The right temple of a pair of sunglasses runs from the hinge to behind the ear. Its front end is the datum. There it meets an end piece 1.2 mm thick and 4.4 mm high that leans 5° to it, and levers on that piece when spread. A spring housing, 13.6 mm long and 3 mm high, is welded to the inside from the datum back, and needs its open side covered.

The ear lies 85 mm back, where the temple turns down 45°. A stock tip, for a 1.4 mm round core, starts at 77.5 mm and ends about 137 mm along the bend. Heads are up to 150 mm wide. The tip must take 1 N up or down without a set, in sweat and sun cream. Quantity: 50,000 a year, and as many mirrored.

Stainless 304 strip suits the weld, the sweat and the press. The temple is blanked from 1.5 mm strip and coined to 1.2 mm, except for the round core and a band left 0.3 mm proud on the outside from 26 to 58 mm.

The front 27.5 mm is a plate, 4.4 mm high at its front end to match the end piece. Its lower edge is straight; its upper edge slopes down 1 mm, which leaves 3.4 mm at the back. It covers the housing with 0.7 mm to spare below, and above with 0.7 mm at the front and 0.2 mm at the housing's back end. It is cut at 5° to meet the leaning end squarely. Behind it the shank drops to 2.4 mm. The band bridges this step.

Over 5 mm the shank tapers to the 1.4 mm core, which follows the 45° ear bend on an 18 mm radius and stops 2 mm short of the tip's round end. At the core's root, 1 N gives 46 N·mm, or about 170 MPa over 0.27 mm³. Seen from above, the temple curves gently inward, then turns 18° more behind the ear to follow the head.

The part in FreeCAD (millimetres):

```python
"""Right temple."""

import FreeCAD as App
import Part
from FreeCAD import Vector
from math import acos, atan2, cos, degrees, radians, sin, sqrt, tan

LENS_CENTRE = (37.5, 2, 24.6)
TILT, WRAP = 8, 6  # lean of the front and sweep of each lens
BASE_R = 130
RIM_DEPTH = 2.2
SPLIT_DROP = 0.7  # the rim's split below its outer corner
CORNERS = [(23.9, 6.5, 6, 40), (14.9, 11.3, 10, 90), (-18.8, 11.5, 11, 55),
           (-9.8, -11.9, 12, 95), (11.2, -14.9, 10, 40), (16.3, -9.1, 12, 110)]
LOCK_CHEEK = 0.5  # between the rim's wire and the end piece
STRIP_T, STRIP_H, TOE_IN = 1.2, 4.4, 3.5
END_FRONT, END_R, END_SIDE, END_LAP, END_RISE = 3.7, 2.2, 11.5, 0.8, 0.7
MITRE = 5
TEMPLE_PLAN = [59, (400, -3.5), 6, (20, -18), 45]
PLATE_L, SHANK_H, CORNER_R = 27.5, 2.4, 0.45
BAND_FROM, BAND_TO, BAND_T = 26, 58, 0.3  # raised on the outer face; it bridges the step behind the plate
CORE_D, TAPER_L, CORE_SHORT = 1.4, 5, 2  # the standard core for push-on temple tips
EAR_FROM, EAR_R, EAR_ANGLE = 85, 18, 45
TIP_FROM = 77.5
PADDLE_H = 5


def polar(length, angle):
    return Vector(length * cos(radians(angle)), length * sin(radians(angle)), 0)


def on_sphere(p):
    """A point of the flat lens shape, laid on the base curve so that circles stay circles."""
    scale = 1 / (1 + (p.Length / (2 * BASE_R)) ** 2)
    return Vector(p.x, p.y, p.Length ** 2 / (2 * BASE_R)) * scale


def rim_arcs():
    """The back of the rim: round corners and bowed sides, all tangent."""
    sides, arcs = [], []
    for (ax, ay, r, bow), (bx, by, next_r, _) in zip(CORNERS, CORNERS[1:] + CORNERS[:1]):
        a, b = Vector(ax, ay, 0), Vector(bx, by, 0)
        side = b - a
        span, near, far = side.Length, bow - r, bow - next_r
        turn = degrees(acos((near ** 2 + span ** 2 - far ** 2) / (2 * near * span)))
        hub = a + polar(near, degrees(atan2(side.y, side.x)) + turn)
        sides.append([hub + (p - hub).normalize() * bow for p in (a, (a + b) * 0.5, b)])
    for k, (x, y, r, _) in enumerate(CORNERS):
        hub, start, end = Vector(x, y, 0), sides[k - 1][2], sides[k][0]
        arcs += [(start, hub + ((start + end) * 0.5 - hub).normalize() * r, end), sides[k]]
    return [Part.Arc(*map(on_sphere, points)).toShape() for points in arcs]


def plane(at, x_dir, normal):
    return App.Placement(at, App.Rotation(x_dir, normal.cross(x_dir), normal, "ZXY"))


def across_rim(line):
    """The rim's cross-section at the start of the line: X toward the lens, Y toward the eye."""
    at, heading = line.valueAt(line.FirstParameter), line.tangentAt(line.FirstParameter)
    return plane(at, (Vector(0, 0, BASE_R) - at).cross(heading), heading)


def strip_length(plan):
    return sum(step[0] * radians(abs(step[1])) if isinstance(step, tuple) else step for step in plan)


def strip_at(plan, run):
    """Point and heading at a distance along the middle of a bent strip, from the origin along X."""
    at, heading = Vector(0, 0, 0), 0
    for step in plan:
        if isinstance(step, tuple):
            radius, angle = step
            length = radius * radians(abs(angle))
            angle *= min(run / length, 1)
            at = at + polar(2 * radius * sin(radians(abs(angle) / 2)), heading + angle / 2)
            heading += angle
        else:
            length = step
            at = at + polar(min(run, length), heading)
        run = max(run - length, 0)
    return at, polar(1, heading)


def across_temple(run):
    """The temple's cross-section at a distance from its front end: X through the strip, Y over its height."""
    flat, slope = strip_at(TEMPLE_SIDE, run)
    at, heading = strip_at(TEMPLE_PLAN, flat.x)
    return plane(at + UP * flat.y, UP.cross(heading), heading * slope.x + UP * slope.y)


UP = Vector(0, 0, 1)
LENS = App.Placement(
    Vector(*LENS_CENTRE),
    App.Rotation(Vector(1, 0, 0), -TILT) * App.Rotation(UP, -WRAP) * App.Rotation(Vector(1, 0, 0), 90),
)
LENS_EDGE = rim_arcs()
LOCK_SEAT = LENS * across_rim(LENS_EDGE[0])
LOCK = LOCK_SEAT * App.Placement(Vector(0, 0, -SPLIT_DROP), App.Rotation(UP, 180))
LOCK_X = LOCK_SEAT.Rotation.multVec(Vector(1, 0, 0))
END_BEND = degrees(atan2(LOCK_X.y, -LOCK_X.x)) - 90 - TOE_IN
END_PLAN = [END_FRONT, (END_R, END_BEND), END_SIDE]
END_PIECE = LOCK * App.Placement(
    Vector(-END_LAP, (RIM_DEPTH + STRIP_T) / 2 + LOCK_CHEEK, END_RISE), App.Rotation())
TEMPLE = END_PIECE.multVec(strip_at(END_PLAN, strip_length(END_PLAN))[0])
EAR_DROP = TEMPLE.z - PADDLE_H / 2 - EAR_R * (1 - cos(radians(EAR_ANGLE)))
TEMPLE_SIDE = [EAR_FROM, (EAR_R, -EAR_ANGLE), EAR_DROP / sin(radians(EAR_ANGLE))]


def temple_sections(start, end, count=24):
    return [across_temple(start + (end - start) * k / count) for k in range(count + 1)]


def line(a, b):
    return Part.LineSegment(a, b).toShape()


def arc(a, b, c):
    return Part.Arc(a, b, c).toShape()


def temple_front():
    """Side view as far as the tip: mitred hinge plate with a step below, and the shank."""
    mitre = STRIP_H / 2 * tan(radians(MITRE))
    bulge = CORNER_R / sqrt(2)
    p = [Vector(x, 0, z) for x, z in [
        (-mitre, STRIP_H / 2),
        (mitre, -STRIP_H / 2),
        (PLATE_L - CORNER_R, -STRIP_H / 2),
        (PLATE_L - CORNER_R + bulge, -STRIP_H / 2 + CORNER_R - bulge),
        (PLATE_L, -STRIP_H / 2 + CORNER_R),
        (PLATE_L, -SHANK_H / 2 - CORNER_R),
        (PLATE_L + CORNER_R - bulge, -SHANK_H / 2 - CORNER_R + bulge),
        (PLATE_L + CORNER_R, -SHANK_H / 2),
        (TIP_FROM, -SHANK_H / 2),
        (TIP_FROM, SHANK_H / 2),
        (PLATE_L, SHANK_H / 2),
    ]]
    return Part.Face(Part.Wire([
        line(p[0], p[1]),
        line(p[1], p[2]),
        arc(p[2], p[3], p[4]),
        line(p[4], p[5]),
        arc(p[5], p[6], p[7]),
        line(p[7], p[8]),
        line(p[8], p[9]),
        line(p[9], p[10]),
        line(p[10], p[0]),
    ]))


def temple_strip(end):
    """The bent strip, over its full height, from ahead of the mitre to a distance along the temple."""
    bend = TEMPLE_PLAN[0]
    inner, outer = [], []
    for run in (-STRIP_T, bend, (bend + end) / 2, end):
        at, heading = strip_at(TEMPLE_PLAN, run)
        through = UP.cross(heading) * (STRIP_T / 2)
        inner.append(at - through - UP * STRIP_H)
        outer.append(at + through - UP * STRIP_H)
    outline = Part.Wire([
        line(inner[0], inner[1]),
        arc(inner[1], inner[2], inner[3]),
        line(inner[3], outer[3]),
        arc(outer[3], outer[2], outer[1]),
        line(outer[1], outer[0]),
        line(outer[0], inner[0]),
    ])
    return Part.Face(outline).extrude(UP * (2 * STRIP_H))


def rect_section(placement, width, height):
    x, y = width / 2, height / 2
    corners = [Vector(-x, -y, 0), Vector(x, -y, 0), Vector(x, y, 0), Vector(-x, y, 0)]
    section = Part.Wire([line(a, b) for a, b in zip(corners, corners[1:] + corners[:1])])
    section.Placement = placement
    return section


def round_section(placement, d):
    section = Part.Wire([Part.makeCircle(d / 2)])
    section.Placement = placement
    return section


def loft(sections):
    return Part.makeLoft(sections, True, False, False, 8)


def temple_core(d):
    sections = temple_sections(TIP_FROM, strip_length(TEMPLE_SIDE) - CORE_SHORT)
    return loft([round_section(placement, d) for placement in sections])


front = temple_front()
front.translate(Vector(0, -PLATE_L, 0))
strip = temple_strip(TIP_FROM - TAPER_L).common(front.extrude(Vector(0, 2 * PLATE_L, 0)))
neck = loft([
    rect_section(across_temple(TIP_FROM - TAPER_L), STRIP_T, SHANK_H),
    round_section(across_temple(TIP_FROM) * App.Placement(Vector(0, 0, 0), App.Rotation(UP, 45)), CORE_D),
])
band = Part.makeBox(BAND_TO - BAND_FROM, STRIP_T, SHANK_H,
                    Vector(BAND_FROM, BAND_T - STRIP_T / 2, -SHANK_H / 2))
upright = [e for e in band.Edges if e.tangentAt(e.FirstParameter).cross(UP).Length < 1e-6]
band = band.makeFillet(CORNER_R, upright)

result = strip.fuse(band).removeSplitter().fuse(neck).fuse(temple_core(CORE_D))
Part.show(result)
```
